A small brushless motor drives the blower of a handheld tool at 18,000 rpm. This is its fixed magnetic core; 1,000 a year.

- Rotor: a ring magnet with four poles, Ø16 and 28 mm long.
- Torque 0.05 Nm, peak 0.1 Nm, from three phases on a 380 V supply.
- An aluminium case, bored to Ø35.92, is shrunk on hot. The core's front end meets a shoulder in it.
- From that shoulder there are 37 mm to the rear cover, for the core and the coil ends behind it; in front there are 9 mm for coil ends. Coil ends need 7 mm.
- The case is closed, so heat leaves only through its wall.
- The coils are wound directly on the core, without separate insulating pieces.

Four poles at 18,000 rpm reverse the iron at 600 Hz, so losses decide. I stack stamped sheets of 0.35 mm M270-35A, 80 of them for 28 mm, the magnet's own length. That leaves 9 mm behind for coil ends that need 7.

Six teeth take one coil each, a simple winding for three phases and four poles. The teeth are 4.5 mm wide. Each tooth's flux splits both ways in the outer ring, so 2.5 mm there is enough. The bore is Ø17, for an air gap of 0.5 mm. The tooth tips spread to leave mouths of 1.8 mm, through which the wire goes in.

The outside is ground to Ø36 after stacking, because sheets never line up perfectly and the shrunk case must touch all of them to carry the heat away. An epoxy coat then insulates the slots and end faces from the wire.

The model, in FreeCAD:

```python
"""Blower stator."""

import FreeCAD as App
import Part
from FreeCAD import Vector

BLOWER_STACK = 28
BLOWER_STATOR_D = 36
BLOWER_STATOR_BORE = 17
# teeth, tooth_width, floor_d, top_d, mouth
BLOWER_SLOTS = (6, 4.5, 31, 19.2, 1.8)

ORIGIN = Vector(0, 0, 0)
AXIS = Vector(0, 0, 1)


def polar_boxes(radius, count, start_angle, length, width, height):
    """Boxes centred on a circle, their length along the radius."""
    box = Part.makeBox(length, width, height, Vector(radius - length / 2, -width / 2, 0))
    return [box.rotated(ORIGIN, AXIS, start_angle + i * 360 / count) for i in range(count)]


def lamination(slots, outside, inside, stack):
    teeth, tooth_width, floor_d, top_d, mouth = slots
    ring = Part.makeCylinder(outside / 2, stack).cut(Part.makeCylinder(floor_d / 2, stack))
    mouths = polar_boxes(top_d / 2, teeth, 180 / teeth, 6, mouth, stack)
    core = Part.makeCylinder(top_d / 2, stack).cut(mouths)
    arms = polar_boxes(
        (floor_d + top_d) / 4, teeth, 0, (floor_d - top_d) / 2 + 1, tooth_width, stack
    )
    # The bore's seam lies in a slot mouth, so that no tooth face is split
    bore = Part.makeCylinder(inside / 2, stack).rotated(ORIGIN, AXIS, 180 / teeth)
    return ring.multiFuse([core] + arms).cut(bore).removeSplitter()


result = lamination(BLOWER_SLOTS, BLOWER_STATOR_D, BLOWER_STATOR_BORE, BLOWER_STACK)
Part.show(result)
```
